A wheel fork is welded from two halves that meet over the tyre's middle; this is the right one. Measured from the wheel's centre, the tyre has a radius of 250 mm and is about 215 mm wide. The axle's sleeve ends 124 mm to the side, and an M12 bolt clamps the fork against it. A 70 mm square leg, open below, stands on the fork with its underside 270 mm up and its axis 90 mm forward. An 8 mm gusset, 64 mm high and 110 mm forward, braces it against the top, out to 112 mm from the middle. On half of the forks a 70 mm tube lies there crosswise instead. A cross plate joins both halves at the front, 150 mm forward. The left half shares this outline and needs metal 50 mm behind the axle for a sensor. The wheel carries up to 5.9 kN in mud and stones; 80 a year.

Side and top come from one blank, so the loaded corner is a bend and not a weld. I split the fork in the middle, because the press brake's ram doesn't fit into a fork that is folded in one piece.

The sheet is 8 mm S235, which takes the 12 mm inside radius easily. Half the wheel load bends the top between side and leg: 2,950 × 93 / (138 × 8² / 6) = 186 MPa. It also twists the top, as the axle lies 81 mm behind the top's middle: 3 × 2,950 × 81 / (138 × 8²) = 81 MPa of shear. Together they make √(186² + 3 × 81²) = 233 MPa, so the bare top would stand at its yield of 235 MPa. The gusset, or the crosswise tube, takes most of the bending. The twist about the gusset remains: 3 × 2,950 × 110 / (138 × 8²) = 110 MPa of shear, which counts as √3 × 110 = 191 MPa, and 8 mm holds. At 6 mm it would pass 300 MPa and yield.

The top's underside clears the tread by 12 mm, and the side stands about 16 mm off the tyre. The side leans forward from the axle to the leg, along the line of the load. Behind the axle a heel reaches back 100 mm for the left half's sensor.

A 13.5 mm hole takes the axle bolt. A 10 mm hole in the top drains the leg.

The part in OpenSCAD (millimetres):

```openscad
// Right fork half.

$fn = 96;

CLEAR_12 = 13.5;  // clearance hole, ISO 273
COLUMN_Y = -74;
AXLE_Y = 16;  // the wheel's centre, from a pin of the lift above; COLUMN_Y, the leg's axis, counts from the same pin
FORK_HALF = 132;
FORK_T = 8;
FORK_R = 12;
FORK_TOP = 270;
FORK_FRONT = -150;
FORK_SIDE = [
    [FORK_FRONT, FORK_TOP], [FORK_FRONT, 195, 30], [-24, -38, 35], [100, -38, 8],
    [100, 15, 8], [44, 24, 15], [-12, 235, 30], [-12, FORK_TOP]
];
DRAIN_D = 10;
eps = 1;

function xy(p) = [p[0], p[1]];
function unit(v) = v / norm(v);

// The points of one corner [x, y, radius] between its neighbours; without a radius it stays sharp.
function corner(before, p, after) =
    len(p) < 3 ? [xy(p)] :
    let (
        a = unit(xy(p) - xy(before)),
        b = unit(xy(after) - xy(p)),
        turn = atan2(a[0] * b[1] - a[1] * b[0], a * b),
        side = sign(turn),
        r = p[2],
        centre = xy(p) - a * r * tan(abs(turn) / 2) + side * r * [-a[1], a[0]],
        start = atan2(a[1], a[0]) - side * 90,
        steps = ceil($fn * abs(turn) / 360)
    )
    [for (k = [0:steps])
        let (angle = start + turn * k / steps)
        centre + r * [cos(angle), sin(angle)]];

// A flat outline with rounded corners.
module shape(corners) {
    n = len(corners);
    polygon([for (i = [0:n - 1])
        each corner(corners[(i + n - 1) % n], corners[i], corners[(i + 1) % n])]);
}

// The section of the folded sheet, with a bend of inside radius FORK_R.
module folded() {
    shape([
        [FORK_HALF, -60],
        [FORK_HALF, FORK_TOP, FORK_R + FORK_T],
        [0, FORK_TOP],
        [0, FORK_TOP - FORK_T],
        [FORK_HALF - FORK_T, FORK_TOP - FORK_T, FORK_R],
        [FORK_HALF - FORK_T, -60]
    ]);
}

// The halves are butt-welded under the leg, as the brake's ram doesn't fit into a fork folded in one
difference() {
    intersection() {
        rotate([90, 0, 0])
            linear_extrude(400, center = true)
                folded();
        translate([-eps, 0, 0])
            rotate([90, 0, 90])
                linear_extrude(FORK_HALF + 2 * eps)
                    difference() {
                        shape(FORK_SIDE);
                        circle(d = CLEAR_12);
                    }
    }
    // drains the leg
    translate([18, COLUMN_Y - AXLE_Y, FORK_TOP - FORK_T - eps])
        cylinder(d = DRAIN_D, h = FORK_T + 2 * eps);
}
```
